- The pin holds a caster's swivel head together, and its nut sets the bearing play.
- Datum: the surface under the pin's head, which is the floor of a recess in the top plate. The recess is 4.2 mm deep and flat over 21 mm; the head must not stand above it.
- Plate: 4 mm thick here, with a 12.5 mm square hole, corner radii 3 mm. The pin must not turn while the nut is driven.
- Two ball cups with 12.3 mm holes sit on the pin, one near 5 to 7 mm below the datum, the other from 14 to 18 mm.
- Nut: M12 × 1.75 with nylon insert, 14.4 mm high in all. It seats 18 mm below the datum, give or take 1.2 mm.
- Free room below: to 45 mm.
- Load at rest: 1,700 N of tension with 18 N m of bending; short peaks at kerbs.
- 50,000 a year.

Bending governs. At the thread root, 9.85 mm across, 18 N m gives about 191 MPa and 1,700 N adds 22. Kerb peaks may more than double that, so I want the 640 MPa yield of class 8.8: boron steel 23MnB4, hardened and tempered to about 28 HRC.

Cold heading forms the head and neck without waste, and the thread is rolled. The head is 20 mm across and 3.6 mm high, 0.6 mm below the recess's rim. The neck is 12.2 mm square with 3 mm corners and 3.8 mm long, so it keys in the hole and stays within the plate.

Length follows the nut. It ends 32.4 mm below the datum, and the 36 mm shank leaves 3.6 mm beyond it. The thread is 22 mm long and starts 4 mm above the nut's seat. Both margins exceed the 1.2 mm by which the seat may move.

The part in CadQuery (millimetres):

```python
"""Kingpin."""

import cadquery as cq

PIN_D = 12
PIN_L = 36
PIN_HEAD_D, PIN_HEAD_H, PIN_EDGE_R, PIN_ROOT_R, PIN_TIP_CHAMFER = 20, 3.6, 0.5, 0.2, 0.6
NECK_AF = 12.2
NECK_L = 3.8
NECK_R = 3

head = cq.Workplane("XY").circle(PIN_HEAD_D / 2).extrude(PIN_HEAD_H).edges("%CIRCLE").fillet(PIN_EDGE_R)
neck = cq.Workplane("XY").rect(NECK_AF, NECK_AF).extrude(-NECK_L).edges("|Z").fillet(NECK_R)
shank = cq.Workplane("XY").circle(PIN_D / 2).extrude(-PIN_L).faces("<Z").edges().chamfer(PIN_TIP_CHAMFER)

# the root runs round the neck, under the head
root = cq.selectors.BoxSelector(
    (-NECK_AF, -NECK_AF, -0.1), (NECK_AF, NECK_AF, 0.1), boundingbox=True
) - cq.selectors.RadiusNthSelector(-1)
pin = head.union(neck)
pin = pin.edges(
    cq.selectors.BoxSelector(
        (-NECK_AF / 2 - 0.1, -NECK_AF / 2 - 0.1, -0.1),
        (NECK_AF / 2 + 0.1, NECK_AF / 2 + 0.1, 0.1),
        boundingbox=True,
    )
).fillet(PIN_ROOT_R)

result = pin.union(shank)
```
